- Front of a laboratory instrument's head, with displays and keys.
- Datum: middle of the head's front edge at its underside. The head is 544 mm wide and 146 mm high there.
- Panel centre: 48 mm forward, 73 mm up, leaning back 20°. Positions below are (across, up the panel).
- A 482 x 106 mm key foil is glued on flat.
- Red panes, 23.7 mm high: 29.9 mm wide at (-204, -148 and -92, 35); 55.1 mm wide at (-191; 0 and -35).
- Keys: 28 mm right of each small pane, 5 mm above and below; (-153, ±5 about 0 and -35); (-83, -14, -26, -38). Their tips stop 0.3 mm under the foil, on a board spaced from the panel's rear.
- M3 screws: brackets (±234, ±36); board (-200, -135, -64; 17.5), (-200, -17.5), (-135, -24), (-64, -30).
- Four 10 mm spacers pass the underside at ±234, 17 and 50 mm forward.
- Finger pressure, wiping. 300 a year.

A shell 544 mm wide, wanted 300 times a year, suits vacuum forming in ABS: the tool is simple and the shape has no undercuts. Top and bottom have 2° of draft, and edges are rounded so the sheet draws evenly.

The foil needs a true flat, so the panel is a recess 492 mm wide between two bowed cheeks. Formed sheet varies in thickness, and the keys have only 0.3 mm to the foil. The recess's floor is therefore skimmed to 3 mm, since the board is spaced from its rear side.

The windows are routed. Each pane has 0.15 mm of play all round. Each key gets a 14 x 12 mm opening for the foil to flex over, and neighbouring ones merge into six larger openings. The M3 holes are countersunk so that the foil can lie over them. The four holes in the underside are 11 mm, half a millimetre clear of the spacers all round.

CAD program (FreeCAD, mm):

```python
"""Fascia. The brief's datum lies at (0, -128, 0) here; forward is -y, and up is +z."""

import math
import FreeCAD as App
import Part
from FreeCAD import Vector

HEAD_W = 544
HEAD_H = 146
SEAM_Y = -128
FASCIA_WALL, FASCIA_DRAFT, FASCIA_BROW, FASCIA_BOW, FASCIA_CHIN = 3, 2, -151, (-185, 78), -203
FASCIA_BROW_R, FASCIA_EDGE_R, SEAM_GAP = 16, 6, 0.3
PANEL_TILT, RECESS_W, RECESS_H, RECESS_BEVEL = 20, 492, 152, 40  # the panel is a flat between two bowed cheeks, and runs out at brow and chin
PANEL = App.Placement(Vector(0, -176, 73), App.Rotation(Vector(1, 0, 0), 90 - PANEL_TILT))
DIGIT_W = 12.6
DIGIT_H = 19
PANE_MARGIN = 2.5
ROW_PITCH, TIMER_X, READOUT_X = 35, (-204, -148, -92), -191
DISPLAYS = [(x, ROW_PITCH, 2) for x in TIMER_X] + [(READOUT_X, v, 4) for v in (0, -ROW_PITCH)]  # x, up the panel, digits
KEYS = [(x + 28, ROW_PITCH + s * 5) for x in TIMER_X for s in (1, -1)] + [(-153, v + s * 5) for v in (0, -ROW_PITCH) for s in (1, -1)] + [(-83, -14 - 12 * i) for i in range(3)]
KEY_WINDOW = (14, 12)  # the foil spans this opening round each key
DISPLAY_SCREWS = [(x, ROW_PITCH / 2) for x in (-200, -135, -64)] + [(-200, -ROW_PITCH / 2), (-135, -24), (-64, -30)]
FRONT_X = 234
FASCIA_SCREW_V = 36
HANDLE_SCREWS_Y = (-145, -178)
CLEAR = {3: 3.4, 4: 4.5, 5: 5.5, 6: 6.6, 8: 9}
UP = Vector(0, 0, 1)


def tan(degrees):
    return math.tan(math.radians(degrees))


def plain(at, along, d, depth, **more):
    """A drilled hole: its mouth, its direction, and the depth of its full diameter."""
    return {"at": at, "along": along, "d": d, "depth": depth, **more}


def sunk(at, along, m, depth):
    """A clearance hole with a countersink for ISO 10642."""
    return plain(at, along, CLEAR[m], depth, countersink=round(2.24 * m, 2))


def drill(part, holes):
    """Cuts these holes in the part."""
    for h in holes:
        r, depth = h["d"] / 2, h["depth"]
        points = [(r, depth), (0, depth + r / tan(59))]
        if "countersink" in h:
            points = [(h["countersink"] / 2, 0), (r, h["countersink"] / 2 - r)] + points
        else:
            points = [(r, 0)] + points
        points = [(0, -0.5), (points[0][0], -0.5)] + points + [(0, -0.5)]
        outline = Part.makePolygon([Vector(x, 0, z) for x, z in points])
        tool = Part.Face(outline).revolve(Vector(0, 0, 0), UP, 360)
        tool.Placement = App.Placement(h["at"], App.Rotation(UP, h["along"]))
        part = part.cut(tool)
    return part


HANDLE_SCREWS = [(s * FRONT_X, y) for s in (-1, 1) for y in HANDLE_SCREWS_Y]
FASCIA_SCREWS = [(sx * FRONT_X, sv * FASCIA_SCREW_V) for sx in (-1, 1) for sv in (-1, 1)]


def fascia_side(inset):
    """The fascia's profile in the YZ plane, with its brow and chin rounded."""
    lean, back = tan(FASCIA_DRAFT), SEAM_Y + 20
    c, s = math.cos(math.radians(FASCIA_DRAFT)), math.sin(math.radians(FASCIA_DRAFT))
    brow = Vector(0, FASCIA_BROW, HEAD_H - (SEAM_Y - FASCIA_BROW) * lean)
    chin = Vector(0, FASCIA_CHIN, (SEAM_Y - FASCIA_CHIN) * lean)
    middle = Vector(0, *FASCIA_BOW)
    bow = Part.Arc(brow, middle, chin).toShape().Curve
    centre, bow_r = bow.Center, bow.Radius

    def rounding(corner, way, radius):
        """Three points of the arc that leads from the top (way 1) or bottom (way -1) into the bow."""
        normal, along = Vector(0, -s, way * c), Vector(0, c, way * s)
        start = corner - normal * radius - centre
        b = start.dot(along)
        reach = -b - math.sqrt(b * b - start.dot(start) + (bow_r - radius) ** 2)
        spoke = start + along * reach
        hub = centre + spoke
        outward = spoke * (1 / spoke.Length)
        half_way = normal + outward
        half_way = half_way * (1 / half_way.Length)
        r = radius - inset
        return hub + normal * r, hub + half_way * r, hub + outward * r

    b1, b2, b3 = rounding(brow, 1, FASCIA_BROW_R)
    c1, c2, c3 = rounding(chin, -1, FASCIA_EDGE_R + 1)
    spoke = middle - centre
    top = Vector(0, back, HEAD_H + 20 * lean - inset / c)
    bottom = Vector(0, back, -20 * lean + inset / c)
    curves = [
        Part.LineSegment(top, b1),
        Part.Arc(b1, b2, b3),
        Part.Arc(b3, centre + spoke * ((bow_r - inset) / spoke.Length), c3),
        Part.Arc(c3, c2, c1),
        Part.LineSegment(c1, bottom),
        Part.LineSegment(bottom, top),
    ]
    return Part.Face(Part.Wire([curve.toShape() for curve in curves]))


def fascia_body(inset, beyond=-SEAM_GAP):
    """The fascia's outside, or with the wall as inset its inside, closed at the seam or so far beyond it."""
    lean = tan(FASCIA_DRAFT)
    half = HEAD_W / 2 - inset
    spread = 2 * inset * tan((90 - RECESS_BEVEL) / 2)

    near = (RECESS_W + spread) / 2
    far = near + 30 * tan(RECESS_BEVEL)
    section = [(-near, -inset), (near, -inset), (far, 30 - inset), (-far, 30 - inset), (-near, -inset)]
    recess = Part.Face(Part.makePolygon([Vector(x, -RECESS_H / 2, out) for x, out in section]))
    recess = recess.extrude(Vector(0, RECESS_H, 0)).transformed(PANEL.toMatrix())

    body = fascia_side(inset).translated(Vector(-HEAD_W, 0, 0)).extrude(Vector(2 * HEAD_W, 0, 0))
    plan = [(-half - beyond * lean, SEAM_Y + beyond), (100 * lean - half, SEAM_Y - 100), (half - 100 * lean, SEAM_Y - 100), (half + beyond * lean, SEAM_Y + beyond)]
    outline = Part.makePolygon([Vector(x, y, -HEAD_H - 10) for x, y in plan + plan[:1]])
    body = body.common(Part.Face(outline).extrude(Vector(0, 0, 2 * (HEAD_H + 10))))
    edges = [e for e in body.Edges if abs(e.CenterOfMass.x) > half - 10 and e.CenterOfMass.y < SEAM_Y - 1]
    body = body.makeFillet(FASCIA_EDGE_R - inset, edges)
    body = body.cut(recess)
    if not inset:  # the sheet is drawn round the recess's rim
        rim = []
        for e in body.Edges:
            p = e.valueAt((e.FirstParameter + e.LastParameter) / 2)
            in_corner = abs(abs(p.x) - RECESS_W / 2) < 0.01  # where the floor meets a cheek
            if not in_corner and recess.distToShape(Part.Vertex(p))[0] < 0.001:
                rim.append(e)
        body = body.makeFillet(FASCIA_WALL, rim)
    return body


def on_panel(x, v, out=0):
    return PANEL.multVec(Vector(x, v, out))


def fascia_panel_holes():
    inward = PANEL.Rotation.multVec(Vector(0, 0, -1))
    return [sunk(on_panel(*p), inward, 3, 4) for p in DISPLAY_SCREWS + FASCIA_SCREWS]


def fascia_bottom_holes():
    return [plain(Vector(x, y, 0), UP, 11, 6) for x, y in HANDLE_SCREWS]


def fascia_windows():
    """The cutters for the windows, through the panel."""
    deep = FASCIA_WALL + 1

    def block(x, v, w, h):
        return Part.makeBox(w, h, 2 * deep, Vector(x - w / 2, v - h / 2, -deep))

    def rounded(solid, radius):
        return solid.makeFillet(radius, [e for e in solid.Edges if e.BoundBox.ZLength > deep])

    keys = [block(x, v, *KEY_WINDOW) for x, v in KEYS]
    keys = keys[0].multiFuse(keys[1:]).removeSplitter()
    windows = [rounded(s, 3) for s in keys.Solids]
    for x, v, digits in DISPLAYS:
        windows.append(rounded(block(x, v, digits * DIGIT_W + 2 * PANE_MARGIN, DIGIT_H + 2 * PANE_MARGIN), 2.2))
    return [w.transformed(PANEL.toMatrix()) for w in windows]


outside, inside = fascia_body(0), fascia_body(FASCIA_WALL, 1)
fascia = outside.cut(inside)
for window in fascia_windows():
    fascia = fascia.cut(window)
fascia = drill(fascia, fascia_panel_holes() + fascia_bottom_holes())

result = fascia
Part.show(result)
```
